480 a year are needed of this part, which holds the rollers of an omnidirectional wheel 152 mm across. Two of them, face to face, carry one row of 14.

- Rollers: 18 mm diameter, 16.6 mm at the ends of their 19 mm treads, 19.3 mm long over their bushes, axes tangential at 67 mm radius. They must turn freely and be all that touches the ground.
- Each turns on a loose steel pin, 4 × 28 mm, that lies in the joint between the two parts.
- Hub: 39.9 mm seat with a 68 mm flange, whose face lies 5 mm from the pins' plane. The wheel's second row sits on the flange's other face, half a pitch on. Four M4 screws on a 54 mm circle run through both rows, into lock nuts 5 mm high.
- On the row's other side the screw heads should not stand out.
- Load on one roller: 1,050 N radial, 480 N along the wheel's axle.
- Rain and grit.

Each pin needs a support at both ends, and each roller a gap. A disc with 14 notches gives both: the fingers between the notches hold the pin ends. The notches are 19.6 mm wide for 0.3 mm of play, and go down to 57 mm radius, 1 mm under the roller's middle. The disc's 147 mm diameter leaves the rollers 2.5 mm proud.

Grooves 2 mm deep take half of each pin, so closing the pair traps them without screws of their own.

The axial push bends two fingers, 240 N each, on a lever of 9.1 mm from the pin's seat to their 6.9 mm neck. At 8 mm thickness that is 30 MPa. The pins' plane must lie only 5 mm from the flange, so the back has a 3 mm dish, 96 mm across its floor. On the outer side the same dish sinks the screw heads, and one part serves every position. The lock nuts at the screws' other end stand 2 mm out of their dish, 3 mm short of the chair's side plate.

The notches' corners are rounded at 1.5 mm, so that the gap at the end of a tread is never under the 0.15 mm that the bush keeps. Rounds of 2.5 mm would spare the neck 4 MPa, but leave the tread 0.16 mm, and only 0.02 mm once the roller has run to one side: the rollers would not all turn freely.

The outline is laser-cut from 6061 plate; grooves and dish are milled.

The model, in CadQuery:

```python
"""Omni plate. z = 0 is the face with the pin grooves."""

import cadquery as cq

CLEAR = {3: 3.4, 4: 4.5, 5: 5.5, 6: 6.6, 8: 9}
OMNI_D = 152
OMNI_ROLLERS = 14
OMNI_ROLLER_D = 18
OMNI_PIN = (4, 28)
OMNI_PIN_R = (OMNI_D - OMNI_ROLLER_D) / 2
OMNI_PLATE_D = 147
OMNI_PLATE_T = 8
OMNI_NOTCH = 19.6
OMNI_ROOT_R = 57
OMNI_DISH_D = 102
OMNI_DISH = 3
OMNI_HUB_D = 40
OMNI_SCREW_R = 27

notches = (
    cq.Workplane("XY")
    .polarArray((OMNI_ROOT_R + OMNI_D) / 2, 0, 360, OMNI_ROLLERS)
    .rect(OMNI_D - OMNI_ROOT_R, OMNI_NOTCH)
    .extrude(OMNI_PLATE_T)
    .edges("|Z")
    .fillet(1.5)  # larger rounds would rub the treads' ends
)

dish = (
    cq.Workplane("XZ")
    .polyline([
        (0, OMNI_PLATE_T),
        (0, OMNI_PLATE_T - OMNI_DISH),
        (OMNI_DISH_D / 2 - OMNI_DISH, OMNI_PLATE_T - OMNI_DISH),
        (OMNI_DISH_D / 2, OMNI_PLATE_T),
    ])
    .close()
    .revolve(360, (0, 0, 0), (0, 1, 0))
)

plate = (
    cq.Workplane("XY")
    .circle(OMNI_PLATE_D / 2)
    .circle(OMNI_HUB_D / 2)
    .polarArray(OMNI_SCREW_R, 0, 360, 4)  # a quarter turn sets the second row half a pitch on
    .circle(CLEAR[4] / 2)
    .extrude(OMNI_PLATE_T)
    .cut(notches)
    .cut(dish)
)

# neighbouring pin grooves run into each other, so every other one is cut at a time
for start in (0, 360 / OMNI_ROLLERS):
    grooves = (
        cq.Workplane("XY")
        .polarArray(OMNI_PIN_R, start, 360, OMNI_ROLLERS // 2)
        .slot2D(OMNI_PIN[1] + OMNI_PIN[0], OMNI_PIN[0], 90)
        .extrude(OMNI_PIN[0] / 2)
    )
    plate = plate.cut(grooves)

result = plate
```
